A plastic bushing well is moulded round this conductor, which carries 200 A from a screwed-in insert to a winding lead in 90 °C oil and may lose 1 W at most. Counting from the face where the insert seats, toward the oil, the plastic starts at 0.3 as a pedestal 25 mm across, joins an end wall at about 20 and ends at 39.2 as a 19 mm boss; a 3/8-16 thread must stand 13.7 mm out in front, and from a second seat at 40.4 another must take a 3 mm lug, two washers and two full nuts, the mating threads having 7.8 mm bores. It must hold against 20 N m and an 890 N pull toward the insert, and give a 12 mm wide sealing film a seat within the pedestal; 100,000 a year.

The 1 W limit decides the material: in tinned ETP copper the two threads and a 14 mm shank come to about 22 µΩ hot, so 200² × 22 µΩ = 0.9 W. Brass would lose over three times that. The blank is cold-formed and its threads rolled; shoulders and reliefs are turned.

Each holding job has its own length. A smooth 17 mm barrel seats the film and leaves about 4 mm of pedestal wall. Next comes a 22 mm anchor, 4 mm long, whose 153 mm² projected ring takes 890 N at 5.8 MPa. Its edges are rounded 1.5 mm to spare the plastic. The plain length behind it, 14 mm across, receives a 12 mm knurl for the torque, at 5.4 MPa mean shear.

Reliefs 7.7 mm across, and 3.2 mm long with their sloping ends, pass inside a 7.8 mm bore, so mating parts reach the shoulders. The lead end is 24.5 mm long for its stack of nuts.

CAD program (CadQuery, mm):

```python
"""Stud. The conductor. In the moulding its barrel carries the seal, its rounded anchor the pull and its knurl the torque.

Heights count toward the oil; the face where the insert seats is at Z = 21.1.
"""

import cadquery as cq

MOUTH_Z = -31.5
PEDESTAL_Z = MOUTH_Z + 52.9
THREAD_D = 9.525
STUD_D, SHOULDER_Z, STUD_TOP_Z, CHAMFER = 14, 61.5, 86, 1
CONTACT_Z, STUD_TIP_Z = PEDESTAL_Z - 0.3, PEDESTAL_Z - 14  # the insert seats on copper
RELIEF_D, RUN_OUT, RUN_OUT_ROUND = 7.7, 3.2, 0.5  # under the 7.8 bore of a mating thread, which so reaches the shoulder
EDGE_BREAK = 0.2
ANCHOR_D, ANCHOR_ZS, ANCHOR_ROUND, ANCHOR_ROOT = 22, (42, 46), 1.5, 0.8
BARREL_D, BARREL_CONE_ZS = 17, (23, 25.5)  # smooth seat of the seal; it leaves the pedestal a wall of about 4


def outline(*corners):
    """A face through corners (x, y), rounded where a corner is (x, y, radius)."""
    points = [c[:2] for c in corners]
    sketch = cq.Sketch().polygon([*points, points[0]])
    for x, y, radius in (c for c in corners if len(c) == 3):
        sketch.reset().vertices(cq.selectors.NearestToPointSelector((x, y, 0))).fillet(radius)
    return sketch.reset()


r, crest, neck, barrel = STUD_D / 2, THREAD_D / 2, RELIEF_D / 2, BARREL_D / 2
low, high = ANCHOR_ZS


def threaded_end(tip, shoulder, way):
    return [(0, tip), (crest - CHAMFER, tip), (crest, tip + way * CHAMFER), (crest, shoulder - way * RUN_OUT),
            (neck, shoulder - way * (RUN_OUT - crest + neck)), (neck, shoulder, RUN_OUT_ROUND),
            (r - EDGE_BREAK, shoulder), (r, shoulder + way * EDGE_BREAK)]


anchor = [(r, BARREL_CONE_ZS[0], ANCHOR_ROOT), (barrel, BARREL_CONE_ZS[1], ANCHOR_ROOT), (barrel, low, ANCHOR_ROOT),
          (ANCHOR_D / 2, low, ANCHOR_ROUND), (ANCHOR_D / 2, high, ANCHOR_ROUND), (r, high, ANCHOR_ROOT)]
profile = outline(*threaded_end(STUD_TIP_Z, CONTACT_Z, 1), *anchor, *reversed(threaded_end(STUD_TOP_Z, SHOULDER_Z, -1)))

result = cq.Workplane("XZ").placeSketch(profile).revolve(360, (0, 0, 0), (0, 1, 0))
```
